- Locks a hand-turned deck to the carrier below it; one a machine, 150 a year.
- Datum: the deck's turning axis. The pin lies radially under the deck and moves with it.
- Fixed hoop: outer radius 248, wall 9.5, with a 22 mm hole every 90°.
- Guides on the deck: a 22.5 mm bore from 250.8 to 263.5, and 23 mm bores from 332.5 to 338.9 and from 576.5 to 582.9.
- A 28 mm spring sits round the pin, its outer end on the guide at 332.5. Fitted 60 mm long, it pushes inward with 30 N, plus 1 N for each millimetre drawn.
- A pull handle is screwed to the outer end, which must stand outside the deck's edge at 641.5.
- Side load at the hoop: 1.7 kN.
- It must find its hole easily, and not be pushed out by the load. Rain and mud.

Finding the hole and resisting push-out pull against each other: a steep taper enters easily but slides out. I taper the nose by 5° a side. The load can push it out only if friction falls below tan 5° = 0.09. Nor does it come free by hand under the full 1.7 kN: at a friction of 0.15 the hoop holds it with 0.1 kN and the guides with 0.3 kN. Park on level ground before drawing it, so that the deck doesn't bear on the pin.

The rest is 22.2 mm bright C45 bar, used as it comes, so only the nose is turned. The finished pin is zinc-plated against rust. At the hoop's outer face the pin measures 21.7 mm, a close fit in the 22 mm hole. The first guide starts 7.6 mm from the hoop's middle, so 1.7 kN bends the pin by only 13 N m, or about 12 MPa.

It reaches in to radius 232. Drawn 20 mm, its tip clears the hoop by 4 mm. Two 5 mm cross-holes take spring pins. One carries the spring's washer and stops the pin at home; the other stops it when drawn. The outer end, at 642.5, is tapped M8 for the handle.

CAD program (FreeCAD, mm):

```python
"""Lock pin. z = 0 is its inner tip, 232 mm from the deck's turning axis, and z runs outward."""

import math
import FreeCAD as App
import Part
from FreeCAD import Vector

PITCH = {3: 0.5, 4: 0.7, 5: 0.8, 6: 1, 8: 1.25, 10: 1.5, 12: 1.75, 16: 2, 20: 2.5}
CORE = {3: 2.5, 4: 3.3, 5: 4.2, 6: 5, 8: 6.8, 10: 8.5, 12: 10.2, 16: 14, 20: 17.5}
DECK_L = 1280
POCKET = 63.5
POCKET_X = (DECK_L - POCKET) / 2
BEAM_W = 50.8
BEAM_IN = 200
SLEEVE = 50.8
SLEEVE_IN = POCKET_X - SLEEVE / 2
PIN_D = 22.225
PIN_TRAVEL = 20
PIN_TIP = 232
PIN_TAPER = 5
PIN_TAP = 16
PIN_L = DECK_L / 2 + 2.5 - PIN_TIP
STAY_AT = BEAM_IN + BEAM_W
STAY_T = 12.7
LUG_T = 6.35
ROLL_PIN_D = 5
ROLL_PINS = (STAY_AT + STAY_T + ROLL_PIN_D / 2, SLEEVE_IN - LUG_T - PIN_TRAVEL - ROLL_PIN_D / 2)


def blind_thread(size, depth, z):
    """Tapped hole that goes down from z; the drill runs three pitches further."""
    core, drilled = CORE[size] / 2, depth + 3 * PITCH[size]
    thread = Part.makeCylinder(size / 2, depth, Vector(0, 0, z - depth))
    drill = Part.makeCylinder(core, drilled, Vector(0, 0, z - drilled))
    point = Part.makeCone(0, core, 0.6 * core, Vector(0, 0, z - drilled - 0.6 * core))
    return thread.multiFuse([drill, point]).removeSplitter()


def lock_pin_blank():
    """Its taper finds the hole, but is too slim for the load to push the pin out."""
    r, run = PIN_D / 2, STAY_AT - PIN_TIP
    tip = r - (run - 2) * math.tan(math.radians(PIN_TAPER))
    lead = Part.makeCone(tip - 1.5, tip, 2)
    taper = Part.makeCone(tip, r, run - 2, Vector(0, 0, 2))
    shank = Part.makeCylinder(r, PIN_L - run, Vector(0, 0, run))
    return lead.multiFuse([taper, shank]).removeSplitter()


result = lock_pin_blank()
for x in ROLL_PINS:
    hole = Part.makeCylinder(ROLL_PIN_D / 2, 2 * PIN_D, Vector(-PIN_D, 0, x - PIN_TIP), Vector(1, 0, 0))
    result = result.cut(hole)
result = result.cut(blind_thread(8, PIN_TAP, PIN_L))

Part.show(result)
```
